Twenty a year are needed of a bracket that hangs a wheel's gearmotor under a robot's deck; one design must serve all four corners, left and right. Measured from the deck's underside and the gearbox's inner face, the axle lies 17.5 mm down. Two M3 deck screws, 28 mm apart and centred on the axle, stand 12.8 mm outward, above the gearbox, whose top is 6.2 mm below the deck. The gearbox has two M3 through-holes 17.5 mm apart, 20.5 mm to one side of the axle, and a 4 mm locating peg 11 mm to that same side. The tyre's middle is 35.3 mm outward and the floor 50 mm down; there it takes 7 N upward and 5 N sideways.

An L of 1.5 mm aluminium 5052-H32, laser-cut and bent once, puts a flange under the deck and an upright against the gearbox. The flange points outward over the motor, where its screws are.

- **One part for four corners:** the gearbox holes and the peg hole are repeated on both sides of the axle, so the motor can point either way.
- **Upright:** 51 mm wide, reaching 31 mm below the deck. This leaves about 3 mm of metal outside the motor holes.
- **Bend:** only 37 mm wide. The wider upright starts 1 mm below the bend's end, so the bend does not run into its shoulders.
- **Strength:** the wheel loads give 7 × 35.3 + 5 × 50 = 497 N·mm. Over 37 × 1.5² / 6 = 13.9 mm³ that is 36 MPa, far below this alloy's yield.

Tumbling takes off the cut edges' burrs.

The part in build123d (millimetres):

```python
"""Motor bracket."""

from build123d import *

M3_CLEAR = 3.4
PLATE_T = 3
DECK_Z = 53  # the plate's top above the floor
UNDER_Z = DECK_Z - PLATE_T
TRACK = 185
WHEEL_D = 65
WHEEL_W = 25
AXLE_Z = WHEEL_D / 2
HUB_OUT = 3
HUB_BORE = 8
TT_T = 18.8
TT_OUT = 9
TT_HOLE_X = 20.5
TT_HOLE_PITCH = 17.5
TT_PEG_X = 11
MOTOR_Y = TRACK / 2 - WHEEL_W / 2 - HUB_OUT + HUB_BORE - TT_OUT - TT_T  # the face that lies on the bracket
SHEET_T, SHEET_R, SHEET_CORNER = 1.5, 1.5, 2
BRACKET_PITCH, BRACKET_SCREW_Y = 28, 70
BRACKET_FLANGE_W, BRACKET_FLANGE_L = 37, 18
BRACKET_W, BRACKET_DROP, BRACKET_SHOULDER = 51, 31, 4
BRACKET_SHAFT_HOLE, BRACKET_PEG_HOLE = 7, 4.5


def side(y):
    """The plane at y, in which a sketch is drawn as (x, z). It faces -y."""
    return Plane.XZ.offset(-y)


def motor_bracket_upright():
    """The face that carries the gearmotor, as (x, z) under the plate. Its holes are doubled, so that one bracket serves all four corners."""
    axle = AXLE_Z - UNDER_Z
    with BuildSketch() as upright:
        with Locations((0, -(BRACKET_DROP + BRACKET_SHOULDER) / 2)):
            RectangleRounded(BRACKET_W, BRACKET_DROP - BRACKET_SHOULDER, SHEET_CORNER)
        with Locations((0, -SHEET_T - SHEET_R)):
            Rectangle(BRACKET_FLANGE_W, BRACKET_SHOULDER, align=(Align.CENTER, Align.MAX))
        with Locations((0, axle)):
            Circle(BRACKET_SHAFT_HOLE / 2, mode=Mode.SUBTRACT)
            with GridLocations(2 * TT_PEG_X, 0, 2, 1):
                Circle(BRACKET_PEG_HOLE / 2, mode=Mode.SUBTRACT)
            with GridLocations(2 * TT_HOLE_X, TT_HOLE_PITCH, 2, 2):
                Circle(M3_CLEAR / 2, mode=Mode.SUBTRACT)
    return upright.sketch


def motor_bracket_flange():
    with BuildSketch() as flange:
        with Locations((0, SHEET_R)):
            Rectangle(BRACKET_FLANGE_W, BRACKET_FLANGE_L - SHEET_R, align=(Align.CENTER, Align.MIN))
        fillet(flange.vertices().group_by(Axis.Y)[-1], SHEET_CORNER)
        with Locations((0, BRACKET_SCREW_Y - MOTOR_Y)):
            with GridLocations(BRACKET_PITCH, 0, 2, 1):
                Circle(M3_CLEAR / 2, mode=Mode.SUBTRACT)
    return flange.sketch


with BuildPart() as bracket:
    with BuildSketch(Plane.YZ):  # the bend
        with Locations((SHEET_R, -SHEET_T - SHEET_R)):
            Circle(SHEET_R + SHEET_T)
            Circle(SHEET_R, mode=Mode.SUBTRACT)
            Rectangle(SHEET_R + SHEET_T, SHEET_R + SHEET_T, align=(Align.MAX, Align.MIN), mode=Mode.INTERSECT)
    extrude(amount=BRACKET_FLANGE_W / 2, both=True)
    extrude(motor_bracket_flange(), amount=-SHEET_T)
    extrude(side(0) * motor_bracket_upright(), amount=SHEET_T)

result = bracket.part
```
